A rover's instrument frame stands on two of these, one along each side of a sheet-metal deck, and 100 a year are needed. Measured along it from its middle, the deck offers M5 threads at ±126 mm, and the heads of the deck's own screws, 8.5 mm across and 5 mm high, stand up under it at ±60 mm; upright bars 20 mm square with M5 threads in their feet stand on it at ±145 mm, and cross bars of the same kind meet its inner side at ±180 mm. It shares 21 kg of instruments and a 200 N sideways push near the frame's top, and must take shelves that move from season to season, outdoors.

Shelves that move call for a slot along every face, so this is a length of 20 mm slotted 6063-T6 bar, sawn to 380 mm and anodised. That ends it flush with the outer faces of the cross bars.

Every fixed joint is one M5 screw across the bar, in a 5.5 mm hole with a 9 mm counterbore, 6.5 mm deep, that sinks the head. The screws at ±126 mm go in from above, so the whole frame comes off the deck with them. Those for the uprights at ±145 mm go in from below, and those for the cross bars from outside.

The same counterbores at ±60 mm, cut from below, drop over the deck's screw heads. They locate the rail, and the deck stays shut when the frame is off. The cross bars lie only 35 mm from the uprights and so take most of the twist that a push puts into the rail.

The model, in build123d:

```python
"""Base rail. +y is up on the rover, and +x outward."""

from build123d import *

BAR, SLOT, SLOT_LIP, SLOT_WIDE, SLOT_DEEP, WEB, CORE, BAR_R = 20, 6.2, 1.8, 11, 6.1, 1.5, 4.2, 1.5  # 20 series, slot 6
FRAME_L = 310
OVERHANG = 35
BASE_L = FRAME_L + 2 * OVERHANG
POST_AT, END_RAIL_AT = (FRAME_L - BAR) / 2, (BASE_L - BAR) / 2
FRAME_SCREWS = (-126, 126)  # along the rail, clear of the shelves: with these two out of each rail and the four leads through the deck unplugged, the frame lifts off
DECK_SCREWS = (-60, 60)  # hold the deck by itself; their heads locate the base rails
SINK_D = 9
SINK_DEEP = 6.5
CLEAR = {3: 3.4, 4: 4.5, 5: 5.5, 6: 6.6}
X, Y, Z = Vector(1, 0, 0), Vector(0, 1, 0), Vector(0, 0, 1)
CUT = Mode.SUBTRACT
ON_BASE = (Align.CENTER, Align.CENTER, Align.MIN)


def facing(at, way, across=None):
    """A place whose z points along way."""
    return Location(Plane(origin=at, z_dir=way, x_dir=across))


def pegs(points, way, d, length, mode=Mode.ADD):
    """Cylinders that start at the points and run along way."""
    with Locations(*[facing(point, way) for point in points]):
        Cylinder(d / 2, length, align=ON_BASE, mode=mode)


def holes(points, way, d, depth):
    pegs(points, way, d, depth, CUT)


def bar_outline():
    """One point after the other round the extrusion; a third number is a corner radius."""
    half, skew = BAR / 2, WEB / 2 ** 0.5
    slot = [(SLOT / 2, half), (SLOT / 2, half - SLOT_LIP), (SLOT_WIDE / 2, half - SLOT_LIP), (SLOT_WIDE / 2, SLOT_WIDE / 2 + skew), (half - SLOT_DEEP - skew, half - SLOT_DEEP)]
    side, points = [(half, half, BAR_R), *slot, *[(-x, y) for x, y in slot[::-1]]], []
    for _ in range(4):
        points += side
        side = [(-y, x, *r) for x, y, *r in side]
    return points


def bar_section():
    with BuildSketch() as section:
        Polygon(*[point[:2] for point in bar_outline()], align=None)
        fillet([v for v in section.vertices() if abs(v.X) + abs(v.Y) > BAR - 0.1], BAR_R)
        Circle(CORE / 2, mode=CUT)
    return section.sketch


def sunk_screws(heights, way):
    """Counterbored M5 holes across a bar, with the heads toward way."""
    mouths = [way * (BAR / 2) + Z * z for z in heights]
    holes(mouths, -way, CLEAR[5], BAR)
    holes(mouths, -way, SINK_D, SINK_DEEP)


with BuildPart() as rail:
    extrude(bar_section(), BASE_L / 2, both=True)
    sunk_screws(FRAME_SCREWS, Y)
    sunk_screws((-POST_AT, *DECK_SCREWS, POST_AT), -Y)
    sunk_screws((-END_RAIL_AT, END_RAIL_AT), X)

result = rail.part
```
